A small vertical slide runs on a 12 mm ball screw. At each end of travel, a soft piece round the screw has to catch the carriage if control is lost.

- It rests on a flat metal ring round the screw. At the lower end this seat is 23 mm in diameter, round a hexagon socket of 17 mm over the flats and 19.6 mm over the corners; at the upper end it begins at 16 mm.
- At the end of normal travel, the moving face is 10 mm from the seat. The piece must not be touched there.
- Metal meets metal once that gap has closed to 4 mm at the upper end, 3.5 mm at the lower.
- At the upper end, four screw heads on the moving face come up beside the piece. Their inner edges lie 12.5 mm from the screw's axis.
- The blow: 5.5 kg at 0.83 m/s, with the turning screw and motor behind it, about 3.5 J in all.
- Ball screw grease gets on it.
- 400 a year.

Grease rules out natural rubber, so this is nitrile. A flat ring has no shape that needs a mould; a steel-rule die cuts bore and rim from strip in one stroke.

Of the 10 mm gap, 8 mm are rubber. That keeps 2 mm free at the end of normal travel and leaves 4 mm of squeeze before metal meets. Stopping 3.5 J in 4 mm takes a mean force of 875 N. The ring has 298 mm², but the upper seat bears only 251 mm² of it, which makes 3.5 MPa. The lower end is worse. Its 4.5 mm of squeeze bring the force down to 778 N, but the ring lies over the hexagon socket, and only about 165 mm² of it is borne. That is 4.7 MPa, and the inner rim will be pressed into the socket. Half its height or more is a deep squeeze, so the stop from full speed still has to be tested, at both ends.

The bore is 14 mm, 1 mm clear of the screw all round. The outside is 24 mm, which covers the narrower seat and stays 0.5 mm inside the screw heads. When squeezed, the ring will bulge against them, which does no harm in a rare stop. It is glued to its seat, so it can't ride along the screw.

The model, in CadQuery:

```python
"""Slide buffer."""

import cadquery as cq

BUFFER_D, BUFFER_BORE, BUFFER_T = 24, 14, 8

buffer = (
    cq.Workplane("XY")
    .circle(BUFFER_D / 2)
    .circle(BUFFER_BORE / 2)
    .extrude(BUFFER_T)
)

result = buffer
```
